- What it does: turns in the two bearings of a small gimbal motor and lets six leads, each 1 mm thick, pass through its middle.
- Datum: the motor's mounting face; heights along the axis. Nothing may reach past that face.
- Bearings: 5 mm bore, 3 mm wide, at 1.6 to 4.6 mm and 9.4 to 12.4 mm. Their inner rings are 5.8 mm outside. They are already in place when the shaft goes in, and must not be pressed through their balls.
- At the mounting end: a 0.2 mm shim against the bearing, then a snap ring 0.5 mm thick for a 4.8 mm groove.
- At the other end: an aluminium cap with a 6.0 mm bore from 12.7 to 16.4 mm, then a recess 7.2 mm wide and 0.6 mm deep.
- Load: 87 N on the bearing near the mounting face in a 10 g landing.
- 6,000 a year, used outdoors in dry weather.

Six leads in two rows of three need a 3.3 mm circle. I bore 3.8 mm, so they can twist a little, and that leaves a 0.6 mm wall inside the bearings. The bending at the rear bearing is 87 × 7.8 = 680 N mm. Over a section modulus of 8.1 mm³ that gives 84 MPa, well within 303 stainless, which turns and grinds cleanly and doesn't rust.

The journal is ground to 4.99 mm, so it slides through both inner rings. At 12.4 mm it steps up, and the step's face stays under 5.8 mm, so it touches the inner ring only. The groove, 0.6 mm wide from 0.9 mm, takes the snap ring, and the shim sets the end play.

Above the step the seat is 6.015 mm, a light press in the aluminium, with retaining compound. A 7 mm flange 0.5 mm thick stops it in the cap and stays 0.1 mm below the face. The other end stops 0.3 mm short of the mounting face.

The model, in CadQuery:

```python
"""Shaft."""

import cadquery as cq

LEAD_IN = 0.3
EDGE_BREAK = 0.2
MOTOR_L = 14
SHAFT_TIGHT = 0.015
JOURNAL_PLAY = 0.01  # the shaft slides through the inner rings
BEARING_EDGE, SHAFT_END, GROOVE_PLAY = 0.15, 0.3, 0.1
SHIM_T = 0.2
RECESS = 0.6
SHAFT_FLANGE_T = 0.5
SHAFT_STEP = 1
SHAFT_WALL = 0.6

tube_top = 12.4
shaft, bearing_z, groove, clip_t = 5, 1.6, 4.8, 0.5
boss = 3

ledge = MOTOR_L + boss - RECESS
journal = shaft - JOURNAL_PLAY
clip_z = bearing_z - SHIM_T - clip_t  # the clip bears on the groove's outer flank
groove_w = clip_t + GROOVE_PLAY
bore, flange = shaft - 2 * SHAFT_WALL, shaft + 2 * SHAFT_STEP


def turned(profile):
    """Revolves a closed profile of (diameter, z) about z."""
    return (
        cq.Workplane("XZ")
        .polyline([(d / 2, z) for d, z in profile])
        .close()
        .revolve(360, (0, 0), (0, 1))
    )


seat, flank, top = shaft + SHAFT_STEP + SHAFT_TIGHT, clip_z + groove_w, ledge + SHAFT_FLANGE_T

result = turned([
    (bore + 2 * EDGE_BREAK, SHAFT_END),
    (shaft - 2 * BEARING_EDGE, SHAFT_END),
    (journal, SHAFT_END + BEARING_EDGE),
    (journal, clip_z),
    (groove, clip_z),
    (groove, flank),
    (journal, flank),
    (journal, tube_top),
    (seat - 2 * EDGE_BREAK, tube_top),
    (seat, tube_top + LEAD_IN),
    (seat, ledge),
    (flange, ledge),
    (flange, top),
    (bore + 2 * LEAD_IN, top),
    (bore, top - LEAD_IN),
    (bore, SHAFT_END + EDGE_BREAK),
])
```
